- Job: seats a taper roller bearing of an intermediate gear shaft in its housing, and lets a fitter take the play out of the gear mesh.
- Bearing cup: 47 mm outside, 11.5 mm wide; the whole bearing is 15 mm wide.
- Housing: bore of 54 mm, 15 mm deep, in iron.
- Gears: 175.5 mm between centres, which scatters by ±0.17 mm from casting to casting.
- Both ends of a shaft must be set alike, and the setting must be visible from the open end.
- Load: up to 22 kN sideways, reversing; gear oil.
- Once set, it must not creep.
- 3,600 a year, six in a robot.

The bore and the outside are round but not on one centre, so turning the sleeve moves the bearing. A throw of 0.2 mm covers the scatter of ±0.17: the sleeve starts with its throw across the line of centres, and a quarter turn either way gives the full 0.2 mm.

The wall is 3.3 mm at its thinnest and 3.7 at its thickest. A 22 kN load on the cup makes 22,000 / (47 × 11.5) = 41 MPa, which plain C45 carries unhardened.

It is turned, then ground outside to 54.03 mm, so that the press fit holds the setting. The bore is ground off centre to 46.98 mm, which grips the cup. A 1 mm dot on the thick side shows how the sleeve stands, so a pair can be pressed in alike.

The part in CadQuery (millimetres):

```python
"""Eccentric."""

import cadquery as cq


def seat(bearing):
    """The N7 bore that a cup, or the ring of a roller or needle bearing, is pressed into."""
    return round(bearing[1] - (0.02 if bearing[1] <= 50 else 0.03 if bearing[1] <= 180 else 0.04), 2)


B32005 = (25, 47, 15, 11.5)
ECCENTRIC_D = 54
THROW = 0.2


def eccentric(bore, outside, width):
    """A dot on the thick side shows how the sleeve is turned."""
    return (
        cq.Workplane("XY")
        .circle(outside / 2)
        .extrude(width)
        .faces("<Z or >Z")
        .edges()
        .chamfer(0.3)
        .faces(">Z")
        .workplane(origin=(0, THROW, width))
        .hole(bore)
        .faces(">Z")
        .workplane(origin=(0, THROW / 2 - (bore + outside) / 4, width))
        .hole(1, 0.5)
    )


ECCENTRIC = (seat(B32005), ECCENTRIC_D + 0.03, B32005[2])

result = eccentric(*ECCENTRIC)
```
